Under a 15 mm deck, ribs carry the walls of two columns that each hold a heavy hydraulic arm. Two ribs stand below one column's side walls, which are 20 mm thick and 230 mm apart between centres, and span the 170 mm between two upright cross webs. Four more lie along such webs and run up to 170 mm out from a main plate, where the second column overhangs it. The webs are 15 mm thick. That column's front and back walls, also 20 mm, stand over them, and its outer side wall is centred 175 mm out from the main plate's face. With an arm thrusting sideways at full force, about 620 kN goes up or down through a side wall. The space below is closed by the deck once that is on, so nothing under it can be reached afterwards. Make 120 a year, one pattern for all six places.

Both kinds of place accept a length of 170 mm, so one plate serves all six. I make it 20 mm thick, the same as the column wall, so that under the first column the force passes straight down from wall to rib.

The depth follows from shear. 620 kN leaves through two ends, 310 kN each, and 150 × 20 mm gives 103 MPa. S355 of this thickness yields in shear near 200. That is for the two ribs that span. Each rib under the outer wall of the overhang shares 310 kN with the web beside it, which is 59 MPa in shear over 150 × 35 mm. At 175 mm from the main plate that force also bends them with 54 kNm, and would take rib and web alone to 413 MPa, past their yield near 345. They hold because the column's front and back walls cross the main plate above them and are welded to the deck: with the lowest 150 mm of those walls counted in, the stress stays below 150 MPa.

The top edge is the awkward one, since the deck hides it. A tab 100 mm long and 15 mm high rises from the rib into a slot in the deck and ends flush, where it can be welded from above. When a side wall pulls up, this tab alone ties the rib to the deck. At worst all 620 kN passes its 100 × 20 mm, which is 310 MPa, and the steel yields at 345. The weld must run all round the tab and through the deck's full 15 mm, for 172 MPa in shear, so the slot's edges have to be bevelled before the deck goes on. The rib itself is welded to the neighbouring plates before the deck goes on. The outline is flat with no bends or holes, so laser cutting finishes it.

The model, in CadQuery:

```python
"""Column rib. It lies between two cross webs; its tab is welded from above, in a slot of the deck."""

import cadquery as cq

DECK_T = 15
BEAM = 200
RIB_DEPTH = 150  # of the ribs under the deck
EAR_T = 15
COLUMN_WALL = 20
COLUMN_RIB, COLUMN_TAB = BEAM - 2 * EAR_T, 100  # length of the ribs under the columns, and of their tabs

rib = cq.Workplane("XY").box(COLUMN_RIB, RIB_DEPTH, COLUMN_WALL, centered=(True, False, False)).translate((0, -RIB_DEPTH, 0))
tab = cq.Workplane("XY").box(COLUMN_TAB, DECK_T, COLUMN_WALL, centered=(True, False, False))

result = rib.union(tab)
```
